- Opens and shuts a two-part sliding roof by driving two opposed racks at once.
- Racks: module 1, 20 degrees, teeth 4.8 wide along the pinion's axis, from 1.8 below the horn's top to 3.0 above it, pitch lines 28 apart with the pinion midway. Each travels 38 mm.
- The roof's sliders and their frame lie over the pinion, from 3.4 above the horn's top. The screw's head, 1.6 high, must stay below them.
- Driven by a hobby servo, 0.30 N m stalled, through its plastic single-arm horn. The horn's arm is 1.5 thick, 7 wide at the hub and 4 at the tip, and reaches 11 from the axis.
- An M2 x 6 screw with a 4 mm head goes down through pinion and horn into the servo's shaft. It needs at least 3 mm of thread there, which starts 1.3 below the horn's top.
- Runs dry, in dust. The racks are nylon.
- The roof may be stalled against its stops.
- One per product, 100 a year.

Pitch lines 28 mm apart give 28 teeth at module 1. The stroke of 38 mm is then 38 / 14 rad = 156 degrees of servo travel.

Stalled, the servo pushes with 0.30 / 0.014 = 21 N. If one rack jams and takes it all on the tip of one tooth, it acts 2.1 mm above a root 4 mm wide and 1.67 mm thick: 6 x 21 x 2.1 / (4 x 1.67²) = 24 MPa. Printed PA12 breaks at about 48 MPa, which leaves a factor of 2 for the sharp corner at the root. Wear is another matter: nylon on nylon, dry and in dust, is a poor pair. A tooth meets a rack at most once a stroke, and slowly, so the wear comes slowly, as growing slack in the roof. If that becomes too much, a pinion cut from acetal to the same drawing wears less. The pinion is printed with the flanks upright, so layer steps do not run across the mesh. The teeth are thinned for backlash, since printed flanks vary.

The horn drives it from a pocket in the underside, 1.5 mm deep, so torque goes through the whole arm and not the screw. The pocket is milled to 0.04 mm of play, because looseness there would show as slack in the roof. The horn's tip reaches 11 mm and the tooth roots lie at 12.75, which leaves 1.75 mm of rim. Above the horn a 1.5 mm web takes the screw's head, sunk 1 mm.

The model, in build123d:

```python
"""Pinion. Its origin is the top of the horn, which lies in its underside."""

import math
from build123d import *

M2_CLEAR = 2.4
HEAD_ROOM = 4.6
SLIP = 0.04
MODULE, PINION_TEETH, PINION_W, BACKLASH = 1, 28, 4, 0.3
PINION_R = MODULE * PINION_TEETH / 2
HORN_HUB = 7
HORN_TIP = 4
HORN_REACH = 9
HORN_T = 1.5
HORN_WEB = 1.5


def involute(module, teeth, backlash):
    """Radius and half angle at five heights of a 20 degree tooth, from its root to its tip."""
    pitch, pressure = module * teeth / 2, math.radians(20)
    base = pitch * math.cos(pressure)

    def half(r):
        roll = math.acos(min(base / r, 1))
        return (math.pi * module - backlash) / 4 / pitch + math.tan(pressure) - pressure - math.tan(roll) + roll
    return [(pitch + h * module, half(pitch + h * module)) for h in (-1.25, -0.7, 0, 0.5, 1)]


def horn_outline(play=0):
    with BuildSketch() as outline:
        slope = math.asin((HORN_HUB - HORN_TIP) / 2 / HORN_REACH)
        hub, tip = HORN_HUB / 2 + play, HORN_TIP / 2 + play
        a, b = Vector(hub * math.sin(slope), hub * math.cos(slope)), Vector(HORN_REACH + tip * math.sin(slope), tip * math.cos(slope))
        with BuildLine():
            Line(a, b)
            ThreePointArc(b, (HORN_REACH + tip, 0), (b.X, -b.Y))
            Line((b.X, -b.Y), (a.X, -a.Y))
            ThreePointArc((a.X, -a.Y), (-hub, 0), a)
        make_face()
    return outline.sketch


def horn_pocket():
    return horn_outline(SLIP / 2)


flank = [Vector(r * math.cos(a), r * math.sin(a)) for r, a in involute(MODULE, PINION_TEETH, BACKLASH)]
with BuildSketch() as tooth:
    with BuildLine():
        Spline(*flank)
        Spline(*[(p.X, -p.Y) for p in flank])
        Line(flank[-1], (flank[-1].X, -flank[-1].Y))
        Line(flank[0], (flank[0].X, -flank[0].Y))
    make_face()
with BuildPart() as pinion:
    with BuildSketch(Plane.XY.offset(PINION_W - HORN_T)):
        Circle(PINION_R - 1.25 * MODULE + 0.01)
        with PolarLocations(0, PINION_TEETH):
            add(tooth.sketch)
    extrude(amount=-PINION_W)
    extrude(horn_pocket(), amount=-HORN_T, mode=Mode.SUBTRACT)
    with Locations((0, 0, PINION_W - HORN_T)):
        CounterBoreHole(M2_CLEAR / 2, HEAD_ROOM / 2, PINION_W - HORN_T - HORN_WEB)

result = pinion.part
```
